- Turning plate of a tape-handling robot; carries its lift.
- Datum: pivot axis, z = 0 under the unit's floor.
- Below: fixed deck, top z 3.6, which nothing on this part may touch. On it a bearing ring, top z 6.6, radius 68 to 72. Fixed 4 mm stop pegs at radius 50, top z 6.3; this part needs the peg that meets them, at (-50, 0). Torque 1.2 Nm.
- Pivot: 12 mm.
- Above: a flat gear turns on the plate at z 8.6. A gate mark on its underside runs at radius 12.
- Three lift screws at radius 75.2, at 180 and ±59 degrees, turn in the plate on 6 mm hubs.
- Four posts, M3 from below, feet at z 11.2: (54, ±64.5), (-73, ±50).
- Motor flanges, screws at ±12 in y: (-73.7, 26.8) at z 13.9, whose 6 mm pinion hub passes through the plate; (-89.6, 0) at z 18.8.
- Room to swing: radius 102.
- 3,000 a year.

The ring below and the gear above leave exactly 2 mm, so this is a flat plate with everything else standing on it. PBT with 30% glass keeps it stiff at that thickness and gives bearings for the pivot and the three screw hubs, each with 0.2 mm of play. One moulding also fixes the gear centres relative to each other.

The outline follows the posts and motors, and its farthest corners are 97.7 mm from the axis. The motors stand on bosses, 5.3 and 10.2 mm tall, cored right through for their screws. Short bosses lift the posts' feet to z 11.2.

At a hard stop the peg takes 1.2 Nm / 50 mm = 24 N. It is 4 mm thick and 2.6 mm long, so the bending stress stays near 10 MPa.

A groove 0.7 mm deep at radius 12 lets the gear's gate mark pass, so the gear lies flat.

CAD program (FreeCAD, mm):

```python
"""Turntable."""

import FreeCAD as App
import Part
from FreeCAD import Vector
from math import cos, radians, sin, tan

WALL = 2
PILOT = 2.4
MODULE = 0.8
PINION_Z = 18
SUN_Z = 170
RING_Z = 178
PINION_R = MODULE * PINION_Z / 2
DECK = 3.6
TABLE = 8.6
SHAFT_L = 10
MOTOR_EARS = 12
PIVOT_D = 12
STOP_R = 50
LIFT_R, LIFT_ANGLES, TURN_R, TURN_ANGLE = MODULE * (SUN_Z + PINION_Z) / 2, (180, 59, -59), MODULE * (RING_Z + PINION_Z) / 2, 160
SUN_GATE, GATE_GROOVE = 12, (6, 0.7)  # radius of the sun gear's gate; its vestige runs in a groove of the turntable
LIFT_SCREWS = [(LIFT_R * cos(radians(a)), LIFT_R * sin(radians(a))) for a in LIFT_ANGLES]
TURN_MOTOR = (TURN_R * cos(radians(TURN_ANGLE)), TURN_R * sin(radians(TURN_ANGLE)), DECK + 0.3 + SHAFT_L)
LIFT_MOTOR = (-LIFT_R - 2 * PINION_R, 0, TABLE + 0.2 + SHAFT_L)
POSTS = [(54, 64.5), (54, -64.5), (-73, 50), (-73, -50)]
POST_FOOT = 11.2


def mirrored(half):
    return half + [(x, -y) for x, y in reversed(half)]


def bosses(d, places, zs, draft=0.6):
    """Round bosses or cored holes, d across at zs[0], narrowing toward zs[1]."""
    h = abs(zs[1] - zs[0])
    axis = Vector(0, 0, zs[1] - zs[0])
    return [Part.makeCone(d / 2, d / 2 - h * tan(radians(draft)), h, Vector(x, y, zs[0]), axis) for x, y in places]


def motor_ears(motor):
    return [(motor[0], motor[1] + s * MOTOR_EARS) for s in (-1, 1)]


under, half, deep = TABLE - WALL, GATE_GROOVE[0] / 2, GATE_GROOVE[1]

outline = [Vector(x, y, under) for x, y in mirrored([(72, 30), (60, 72), (-45, 72), (-80, 56), (-96, 18)])]
table = Part.Face(Part.makePolygon(outline + outline[:1])).extrude(Vector(0, 0, WALL))
holes = [(0, 0, PIVOT_D + 0.2)] + [(x, y, 6.2) for x, y in LIFT_SCREWS] + [(TURN_MOTOR[0], TURN_MOTOR[1], 7)]
table = table.cut([Part.makeCylinder(d / 2, WALL, Vector(x, y, under)) for x, y, d in holes])

stop = Part.makeCylinder(4 / 2, under - DECK - 0.4, Vector(-STOP_R, 0, DECK + 0.4))
table = table.fuse([stop] + bosses(9, POSTS, (TABLE, POST_FOOT)))

for motor in (TURN_MOTOR, LIFT_MOTOR):
    table = table.fuse(bosses(6, motor_ears(motor), (TABLE, motor[2])))
    table = table.cut(bosses(PILOT, motor_ears(motor), (motor[2], under)))

profile = [
    Vector(SUN_GATE + r, 0, TABLE + z)
    for r, z in ((-half, 0), (half, 0), (half - deep, -deep), (deep - half, -deep))
]
groove = Part.Face(Part.makePolygon(profile + profile[:1])).revolve(Vector(0, 0, 0), Vector(0, 0, 1), 360)
table = table.cut([groove] + bosses(3.4, POSTS, (POST_FOOT, under)))

result = table
Part.show(result)
```
